Each finger of a parallel gripper is a 1.52 mm steel sheet, too thin to hold a block by its edge. We need a pad on top of it; a tapped pad of the same outline goes underneath.

Measure from the finger's front pivot, y towards the tip. The finger's gripping edge is at x −11 and ends at y 41. Two M3 screws pass down through your pad and the finger into the lower pad, at (−4, 12) and (−7.1, 29). Parts round the pivot reach 5.5 mm from its centre.

The jaws press with 15 to 36 N on a 40 mm steel cube of 0.5 kg, and each upper pad carries 2.5 N downwards. Left and right fingers are mirror images, and we would like one pad for both. That makes 2,000 a year.

Height is what the thin finger lacks. I cut the pad from 4.76 mm 5052 plate, so pad, finger and lower pad together give a gripping face 11 mm high. It is laser-cut, which makes the toothed edge at no extra cost, and the two 3.2 mm screw holes are drilled afterwards.

The face is flush with the finger's edge at x −11 and runs from y 8 to y 41, so it stays clear of the pivot. Towards the tip the pad narrows to 2.7 mm, so that the jaws can reach between objects.

Shallow scallops, 1 mm deep at 5.6 mm pitch, leave narrow ridges that sink into foam or soft rubber. On wood or plastic they don't bite: 36 N on some 50 mm² of ridge is only 0.7 MPa. Steel is harder than the pad, so friction alone holds the cube. At 15 N a jaw the cube needs a friction coefficient of 4.9 / (2 × 15) = 0.16. Dry aluminium on steel gives more, but an oily cube can slip and must be wiped first.

Both faces are flat and the holes plain, so the same pad turned over fits the other finger.

The model, in CadQuery:

```python
"""Upper jaw pad."""

import cadquery as cq

PLATE = 4.76
CLEAR_M3 = 3.2
MODULE = 1
TEETH = 22
MESH = MODULE * TEETH
CRANK_X = MESH / 2
JAW_FACE, JAW_FROM, JAW_TIP, JAW_BACK = -CRANK_X, 8, 41, (1.5, 13)
JAW_HOLES = [(-4, 12), (-7.1, 29)]
SERRATION_PITCH, SERRATION_R, SERRATION_DEPTH = 5.6, 3.4, 1


def rounded(corners, height):
    """A polygonal plate whose corners (x, y, radius) are rounded."""
    plate = cq.Workplane("XY").polyline([c[:2] for c in corners]).close().extrude(height)
    for x, y, *radius in corners:
        if radius:
            corner = cq.selectors.NearestToPointSelector((x, y, height / 2))
            plate = plate.edges("|Z").edges(corner).fillet(radius[0])
    return plate


def serrations():
    """Centres of the circles that cut the scallops, from the tip back. The finger's edge has the same eleven; the last five miss the pad."""
    return [(JAW_FACE - SERRATION_R + SERRATION_DEPTH, JAW_TIP - 1 - SERRATION_PITCH * (k + 0.5)) for k in range(11)]


hole = CLEAR_M3

pad = rounded(
    [(JAW_FACE, JAW_TIP, 0.8), (JAW_FACE, JAW_FROM), (-2.5, JAW_FROM, 1), (*JAW_BACK, 1), (JAW_FACE + 2.7, JAW_TIP, 1)],
    PLATE,
)
for x, y in serrations():
    pad = pad.cut(cq.Workplane("XY").center(x, y).circle(SERRATION_R).extrude(PLATE))

result = pad.faces(">Z").workplane(origin=(0, 0, PLATE)).pushPoints(JAW_HOLES).hole(hole)
```
